- Ends one rail of a glazing robot's lifting frame, where a removable cross bar with a suction cup at each end is attached. Crews take the bars off for small panes.
- Datum: the rail's axis. The rail is 60 x 60 x 3 mm square tube with 6 mm corners, cut square and welded to this part.
- The cross bar is 60 x 60 mm tube. It lies flat against the part's outer face, centred on the rail and square to it, and a loose plate on its far side clamps it. The bar must not be drilled here.
- Room towards the glass: 60 mm from the axis.
- Load: 3 kN from the bar, in the plane of the joint, if one cup holds alone.
- Site weather.
- Quantity: 600 a year.

Since the bar may not be drilled, the screws must pass beside it. Four M8 screws at the corners of a 70 mm square clear the 60 mm tube by 1 mm on each side. They also stand so near its walls that the flange hardly bends when they are drawn.

The same corners suit the rail behind. Its rounded edge leaves over 5 mm to each screw, so a weld can run all round.

The plate is 92 mm square with 6 mm corners, which puts 11 mm of metal outside the screws' centres and stays inside the 60 mm limit. It is 8 mm thick, one screw diameter of thread, so no loose nuts are lost on site. The joint holds by friction: at 0.15, the 3 kN asks 20 kN of clamping, or 5 kN a screw.

S355 is laser cut, and the threads are tapped on the welded frame.

CAD program (build123d, mm):

```python
"""Rail flange."""

import math
from build123d import *

Z = Vector(0, 0, 1)
BOTH = (-1, 1)  # left, right
THIN = 8
CLAMP_W = 92
CLAMP_BOLTS = [(a * 35, b * 35) for a in BOTH for b in BOTH]


def outline(corners):
    """A face, anticlockwise through sharp corners (a, b), rounded corners (a, b, r) and lobes."""
    count = len(corners)
    centres, radii = [Vector(*c[:2]) for c in corners], [c[2] if len(c) == 4 else 0 for c in corners]
    sides = []
    for k in range(count):
        j = (k + 1) % count
        span = centres[j] - centres[k]
        out = span.normalized().rotate(Axis.Z, -math.degrees(math.acos((radii[k] - radii[j]) / span.length)))
        sides.append([centres[k] + out * radii[k], centres[j] + out * radii[j]])
    ways = [(b - a).normalized() for a, b in sides]
    edges = []
    for k, corner in enumerate(corners):
        if len(corner) == 3:
            back = corner[2] * math.tan(math.radians(ways[k - 1].get_angle(ways[k])) / 2)
            sides[k - 1][1], sides[k][0] = centres[k] - ways[k - 1] * back, centres[k] + ways[k] * back
    for k, corner in enumerate(corners):
        if len(corner) > 2:
            edges.append(Edge.make_tangent_arc(sides[k - 1][1], ways[k - 1], sides[k][0]))
        edges.append(Edge.make_line(*sides[k]))
    return Face(Wire(edges))


def oblong(a0, b0, a1, b1, r=0):
    return outline([(a, b, r) if r else (a, b) for a, b in ((a0, b0), (a1, b0), (a1, b1), (a0, b1))])


def centred(w, h, r=0, at=(0, 0)):
    return oblong(at[0] - w / 2, at[1] - h / 2, at[0] + w / 2, at[1] + h / 2, r)


def holes(points, d):
    """Through holes along z."""
    with Locations(*[tuple(p) for p in points]):
        Hole(d / 2)


def cut_plate(face, t, *groups):
    """A flat plate with groups of through holes: (points, diameter)."""
    with BuildPart() as plate:
        extrude(face, t, dir=Z)
        for points, d in groups:
            holes(points, d)
    return plate.part


result = cut_plate(centred(CLAMP_W, CLAMP_W, 6), THIN, (CLAMP_BOLTS, 8))
```
